The heart of a wire feeder: one part that carries the gear motor, two driven rolls, two pressure arms and two wire guides, all in line. Datum: the motor's axis, x along the wire, y up.

- Motor, behind: 22 mm pilot, four M3 on 35 mm at 45°, 1.2 N m.
- Roll axles, in front: shoulder screws with M6 threads 9.5 mm long, at x ±24, y 18. Motor pinion and roll gears mesh at 30 mm.
- Pressure arm pivots: shoulder screws with the same thread, at x ±9, y 65.
- Guide blocks, in front: M4 screws from behind at x ±54 and ±66, y 22.
- Case floor: y −70.4, with two holes for M5 screws from below at x ±56. The roof is at y 91.

The wire runs 16 mm in front, and each pressure roll pushes on it with 120 N. It all goes into the case as one unit. 200 a year.

Gear mesh and wire line both depend on hole positions, so every axis belongs in one plate, drilled in one clamping. It is milled from 6061-T6.

Thickness follows from the screws. At 12 mm the axles' 9.5 mm threads are fully engaged, and the lower edge is wide enough for two M5 threads, 14 mm deep, that hold the plate on the floor. A roll's 120 N at 16 mm from the face bends its axle seat with only 1.9 N m.

The motor's 22 mm pilot hole is reamed right through, and sets the 30 mm to the roll axles: 24 across and 18 up. Its M3 heads sink 6 mm into the front, out of the gears' way.

The plate is 132 mm wide at the foot and 148 mm at the guide blocks, where the outer M4 holes need metal round them. Above these it tapers to the two pivots and ends at y 75, 16 mm under the roof.

The part in CadQuery (millimetres):

```python
"""Drive plate, lying on its back: x along the wire from the motor's axis, y up, z toward the rolls.
The motor's axis is at y = 175 here, so take 175 off each y for the height from it."""

import math
import cadquery as cq

PITCH = {5: 0.8}
CORE_HOLE = {5: 4.2}
CLEAR = {3: 3.4, 4: 4.5}
SINK = {3: 6.5}  # counterbores for ISO 4762


def grid(xs, ys):
    return [(x, y) for x in xs for y in ys]


FOOT_Z, SPACER_T = 86, 14
SHEET, BRACKET_T = 1.52, 3.04
CASE_INSIDE = FOOT_Z + SPACER_T + BRACKET_T + SHEET
WIRE_Z = 208

MODULE, PINION, GEAR, SPREAD = 1, 24, 36, 24
T, HALF, TOP = 12, 76, 250
ROLL = 30
PIVOT = (9, 240)
ROD_X = 60
BOLTS = (-56, 56)
ROLL_Z = WIRE_Z - ROLL / 2
FEED_MOTOR_Z = ROLL_Z - math.sqrt((MODULE * (PINION + GEAR) / 2) ** 2 - SPREAD**2)
BLOCK_HIGH = 224
BLOCK_SCREWS = grid((-6, 6), (197,))

DRIVE_SHAPE = [(HALF - 10, CASE_INSIDE), (HALF - 10, 170), (HALF - 2, 185), (HALF - 2, BLOCK_HIGH), (24, TOP)]
DRIVE_SHAPE += [(-x, y) for x, y in reversed(DRIVE_SHAPE)]
GUIDE_SCREWS = [(way * ROD_X + x, y) for way in (-1, 1) for x, y in BLOCK_SCREWS]
ROLL_AXLES, ARM_PIVOTS = grid((-SPREAD, SPREAD), (ROLL_Z,)), grid((-PIVOT[0], PIVOT[0]), PIVOT[1:])

# plate with rounded corners, square at the foot
part = cq.Workplane("XY").polyline(DRIVE_SHAPE).close().extrude(T)
part = (
    part.edges("|Z")
    .filter(lambda e: e.Center().y > CASE_INSIDE + 1 and abs(e.Center().y - BLOCK_HIGH) > 1)
    .fillet(8)
)
part = part.edges("|Z").filter(lambda e: abs(e.Center().y - BLOCK_HIGH) < 0.1).fillet(4)

# motor pilot
part = part.faces(">Z").workplane(origin=(0, 0, 0)).center(0, FEED_MOTOR_Z).hole(22)
part = part.faces(">Z").edges(cq.selectors.RadiusNthSelector(-1)).chamfer(0.3)

# motor holes and counterbores
part = (
    part.faces(">Z")
    .workplane(origin=(0, 0, 0))
    .center(0, FEED_MOTOR_Z)
    .polarArray(35 / 2, 45, 360, 4)
    .cboreHole(CLEAR[3], SINK[3], 6)
)

# axle threads
part = part.faces(">Z").workplane(origin=(0, 0, 0)).pushPoints(ROLL_AXLES + ARM_PIVOTS).hole(6)

# guide block holes
part = part.faces(">Z").workplane(origin=(0, 0, 0)).pushPoints(GUIDE_SCREWS).hole(CLEAR[4])

# foot threads
core, depth = CORE_HOLE[5] / 2, 14
deep = depth + 2 * PITCH[5]
foot_thread = (
    cq.Workplane("XY")
    .polyline([(0, 0), (5 / 2, 0), (5 / 2, depth), (core, depth), (core, deep), (0, deep + 0.6 * core)])
    .close()
    .revolve(360, (0, 0), (0, 1))
)
for x in BOLTS:
    part = part.cut(foot_thread.translate((x, CASE_INSIDE, T / 2)))

result = part
```
